We need the tube that carries a robot's wrist and turns with it. Let x run rearward along the tube's axis, with all positions from the elbow's centre plane.

In front, the wrist housing ends at x = −672 with a 200 mm spigot, 5 mm high, and twenty M12 threads on a 262 mm circle. Behind, a taper bearing of 200 mm bore and 51 mm width starts at x = −226, and a 230 mm shaft seal runs just ahead of it. A hollow shaft joins at x = −186 with a 200 mm flange, a 120 mm spigot 8 mm long with an O-ring at its root, and twenty-four M12 screws on a 176 mm circle. The fixed housing begins at x = −240. Straight under the axis, at x = −225, it takes a 6 mm calibration pin, and the tube needs a seat for a like pin that lines up with it when the joint stands at zero.

The bending moment at the bearing reaches 21 kNm, and the torque 17.6 kNm. Motor cables pass through the middle, and a fitter must reach in to clip them at x = −434. Expect coolant mist. 300 a year.

The tube works in bending and twist from every side as it turns, so a round hollow section suits it and leaves the middle free for cables. I cast it in ductile iron round one sand core and turn both ends.

Between the ends it is 226 mm outside and 176 mm inside. At the journal it is 200 over 114 mm. Clear of the window and threads, either section has about 700,000 mm³ of bending modulus, so 21 kNm gives some 30 MPa.

The front flange is 322 mm across and 26 mm thick, with a recess for the wrist's spigot. At the rear, the journal carries the first 40 mm of the bearing, and the shaft's flange carries the rest. A 230 mm collar ahead of it is the bearing's shoulder and the seal's track. A stepped recess takes the shaft's spigot and its O-ring.

For the fitter's hand there is a 150 x 66 mm window in one side, with a raised, thickened rim that takes a lid on three M6 screws.

The part in build123d (millimetres):

```python
"""Arm tube."""

import math
from collections import namedtuple
from functools import cache
from build123d import *

NEAR, FAR, UP, DOWN, FRONT, REAR = (Vector(v) for v in ((0, -1, 0), (0, 1, 0), (0, 0, 1), (0, 0, -1), (-1, 0, 0), (1, 0, 0)))
SIDES = (NEAR, FAR)
ORIGIN = Vector(0, 0, 0)
Holes = namedtuple("Holes", "points way d depth tapped sink fine reamed", defaults=(False, None, 0, False))
Bearing = namedtuple("Bearing", "name bore outer width lean", defaults=(0,))


def on_face(at, way):
    """The place of a piece whose z points along way."""
    return Plane(Vector(at), x_dir=(0, 1, 0) if abs(way.X) > 0.1 else (1, 0, 0), z_dir=way).location


def spaced(count):
    return tuple((k + 0.5) * 360 / count for k in range(count))


def ring(at, way, circle, angles):
    """Points on a bolt circle: so many, evenly spaced, or at these angles."""
    return [(on_face(at, way) * Rot(0, 0, a) * Pos(circle / 2, 0, 0)).position for a in (spaced(angles) if isinstance(angles, int) else angles)]


def oblong(length, width, corner):
    return tuple((su * (length / 2 - corner), sv * (width / 2 - corner), corner) for su, sv in ((-1, -1), (1, -1), (1, 1), (-1, 1)))


def slot(length, width):
    return (((width - length) / 2, 0, width / 2), ((length - width) / 2, 0, width / 2))


def gauge_seat(at, way, depth=10):
    """A seat for a calibration pin. The pins on the two links of an axis lie in one plane when it stands at 0."""
    return Holes([Vector(at)], way, 6, depth, reamed=True)


def at_y(y, points):
    return [Vector(x, y, z) for x, z in points]


STOCK = 3  # on every machined face of a casting
DRAFT = 1.5
LEAD = 1  # lead-in chamfers
PRINT = 50  # length of core prints
PITCH = {3: 0.5, 4: 0.7, 5: 0.8, 6: 1, 8: 1.25, 10: 1.5, 12: 1.75, 16: 2, 20: 2.5}
CLEAR = {3: 3.4, 4: 4.5, 5: 5.5, 6: 6.6, 8: 9, 10: 11, 12: 13.5, 16: 17.5, 20: 22}
GROOVE_DEPTH = 2.3
GROOVE_WIDTH = 4.2
PILOT = 5
FRONT_BEARING = Bearing("taper roller bearing 32940, 200 x 280 x 51", 200, 280, 51, 12)
HOUSING_FRONT = -240
FRONT_CUP = -175
ARM_SEAL = (230, FRONT_BEARING.outer, 15)
TUBE_CLIP = Vector(-434, 88, 0)
TUBE_FRONT = -672
TUBE_END = -186
TUBE_FLANGE_THICK = 26
FRONT_CONE = FRONT_CUP - FRONT_BEARING.width
TUBE_SKIN = ((TUBE_FRONT - STOCK, 161), (-643, 161), (-637, 119), (-625, 113), (-310, 113), (-272, 128), (-266, 148), (-241, 148), (-238, 118), (-223, 118), (-222, 103), (TUBE_END + STOCK, 103))
TUBE_ROOM = ((TUBE_FRONT - STOCK - PRINT, 88), (-300, 88), (-250, 76), (-222, 57), (TUBE_END + STOCK + PRINT, 57))
WRIST_PILOT, WRIST_CIRCLE, WRIST_SCREWS = 200, 262, 20
HATCH_OUTLINE, HATCH_FACE = ((-485, 0, 52), (-385, -20, 32), (-336, 0, 16), (-385, 20, 32)), 119
HATCH_SCREWS, HATCH_WINDOW = ((-340, 0), (-524, 15), (-524, -15)), (150, 66)
SHAFT_4_CIRCLE = 176
SHAFT_4_PILOT = 120
SHAFT_4_SCREWS = 24
TUBE_TURNING = (  # what the lathe takes off the casting: radius, x
    ((0, TUBE_FRONT - 10), (170, TUBE_FRONT - 10), (170, TUBE_FRONT), (WRIST_PILOT / 2 + LEAD, TUBE_FRONT), (WRIST_PILOT / 2, TUBE_FRONT + LEAD), (WRIST_PILOT / 2, TUBE_FRONT + PILOT + 1), (0, TUBE_FRONT + PILOT + 1)),
    ((120, TUBE_FRONT + TUBE_FLANGE_THICK), (170, TUBE_FRONT + TUBE_FLANGE_THICK), (170, TUBE_FRONT + TUBE_FLANGE_THICK + 11), (120, TUBE_FRONT + TUBE_FLANGE_THICK + 11)),
    ((0, TUBE_END), (FRONT_BEARING.bore / 2 - LEAD, TUBE_END), (FRONT_BEARING.bore / 2 + 0.015, TUBE_END - LEAD), (FRONT_BEARING.bore / 2 + 0.015, FRONT_CONE), (ARM_SEAL[0] / 2 - LEAD, FRONT_CONE), (ARM_SEAL[0] / 2, FRONT_CONE - LEAD),
     (ARM_SEAL[0] / 2, HOUSING_FRONT - 4), (170, HOUSING_FRONT - 4), (170, TUBE_END + 10), (0, TUBE_END + 10)),
    ((0, TUBE_END - 10), (SHAFT_4_PILOT / 2, TUBE_END - 10), (SHAFT_4_PILOT / 2, TUBE_END - GROOVE_DEPTH), (SHAFT_4_PILOT / 2 + GROOVE_WIDTH, TUBE_END - GROOVE_DEPTH), (SHAFT_4_PILOT / 2 + GROOVE_WIDTH, TUBE_END + 1), (0, TUBE_END + 1)))
TUBE_HOLES = dict(
    wrist=Holes(ring(REAR * (TUBE_FRONT + TUBE_FLANGE_THICK), REAR, WRIST_CIRCLE, WRIST_SCREWS), REAR, CLEAR[12], TUBE_FLANGE_THICK),
    shaft=Holes(ring(REAR * TUBE_END, REAR, SHAFT_4_CIRCLE, SHAFT_4_SCREWS), REAR, 12, 27, True),
    gauge=gauge_seat((-274, 0, -157), DOWN),
    harness=Holes([TUBE_CLIP], NEAR, 8, 14, True),
    hatch=Holes(at_y(-HATCH_FACE, HATCH_SCREWS), NEAR, 6, 12, True))


def belt_edges(circles, inset=0):
    """The arcs and straights of a belt laid round these circles, drawn in by inset."""
    wheels = [(Vector(u, v), r - inset) for u, v, r in circles]
    normals = []
    for (a, ra), (b, rb) in zip(wheels, wheels[1:] + wheels[:1]):
        along, lean = (b - a).normalized(), (ra - rb) / (b - a).length
        normals.append(along * lean + Vector(along.Y, -along.X) * math.sqrt(1 - lean * lean))
    edges = []
    for k, ((a, ra), (b, rb)) in enumerate(zip(wheels, wheels[1:] + wheels[:1])):
        on, off = normals[k - 1], normals[k]
        edges += [Edge.make_tangent_arc(a + on * ra, Vector(-on.Y, on.X), a + off * ra), Edge.make_line(a + off * ra, b + off * rb)]
    return edges


def belt(circles, inset=0):
    return Face(Wire(belt_edges(circles, inset)))


def upright(way):
    """The sketch plane square to way: (y, z) across x, (x, z) across y, (x, y) across z."""
    return Plane.YZ if abs(way.X) > 0.9 else Plane.XZ if abs(way.Y) > 0.9 else Plane.XY


def slab(outline, at, way, height, draft=0, edge=0, inset=0):
    """An outline (a belt, or a diameter) that stands on `at` and rises along way, with draft and a rounded top edge."""
    shape = belt(outline, inset) if isinstance(outline, tuple) else Face(Wire.make_circle(outline / 2 - inset))
    with BuildPart() as block:
        extrude(Pos(at) * (upright(way) * shape), height, dir=way)
        if draft:
            sides = [f for f in block.faces() if abs(f.normal_at().dot(way)) < 0.5]
            add(block.solid().draft(sides, Plane(at, z_dir=way), draft), mode=Mode.REPLACE)
        if edge:
            fillet(block.faces().sort_by(Axis(at, way))[-1].edges(), edge)
    return block.solid()


def both_ways(outline, half, edge=0, inset=0, at=ORIGIN, draft=DRAFT):
    """A drafted body that is parted at y = 0."""
    with BuildPart() as whole:
        add([slab(outline, at, side, half, draft, edge, inset) for side in SIDES])
    return whole.solid()


def spun(profile):
    """A body of revolution about z from (radius, z) corners."""
    with BuildPart() as body:
        with BuildSketch(Plane.XZ):
            Polygon(*profile, align=None)
        revolve(axis=Axis.Z)
    return body.solid()


def barrel(rows):
    """A solid of revolution about x from (x, radius) corners."""
    return on_face(ORIGIN, REAR) * spun([(0, rows[0][0]), *[(r, x) for x, r in rows], (0, rows[-1][0])])


def tap_drill(d, fine=0):
    return round(d - (fine or PITCH[d]) + 0.01, 1)


def ream_drill(d):
    return d - (0.2 if d <= 13 else 0.5)


def hole_cut(holes):
    """One hole. A blind thread has three pitches of tap drill and the drill's point under it."""
    r = holes.d / 2
    mouth = [(holes.sink[0] / 2, 1), (holes.sink[0] / 2, -holes.sink[1]), (r, -holes.sink[1])] if holes.sink else [(r, 1)]
    if holes.tapped:
        core, deep = tap_drill(holes.d, holes.fine) / 2, holes.depth + 3 * PITCH[holes.d]
        return spun([(0, 1), *mouth, (r, -holes.depth), (core, -holes.depth), (core, -deep), (0, -deep - 0.6 * core)])
    if holes.reamed:
        core = ream_drill(holes.d) / 2
        return spun([(0, 1), *mouth, (r, -holes.depth - 1), (core, -holes.depth - 1), (0, -holes.depth - 1 - 0.6 * core)])
    return spun([(0, 1), *mouth, (r, -holes.depth - 1), (0, -holes.depth - 1 - 0.6 * r * (holes.d <= 25))])


def drill(patterns):
    add([on_face(point, holes.way) * tool for holes in patterns.values() for tool in [hole_cut(holes)] for point in holes.points], mode=Mode.SUBTRACT)


def core_out(cores):
    for core in cores:
        add(core, mode=Mode.SUBTRACT)


@cache
def arm_tube_skin():
    with BuildPart() as skin:
        add(barrel(TUBE_SKIN))
        add(slab(HATCH_OUTLINE, NEAR * 85, NEAR, HATCH_FACE - 85, 10, 3, -14))
        add(slab(30, Vector(-455, -50, 84), NEAR, 38, 5, 2))
        add(both_ways(oblong(40, 50, 6), 22, 4, at=Vector(-274, 0, -132)))  # calibration lug
    return skin.part


def arm_tube_cores():
    return [barrel(TUBE_ROOM), slab(slot(*HATCH_WINDOW), Vector(TUBE_CLIP.X, -60, 0), NEAR, HATCH_FACE - 59)]


with BuildPart() as tube:
    add(arm_tube_skin())
    core_out(arm_tube_cores())
    core_out([on_face(ORIGIN, REAR) * spun(cut) for cut in TUBE_TURNING])
    drill(TUBE_HOLES)

result = tube.part
```
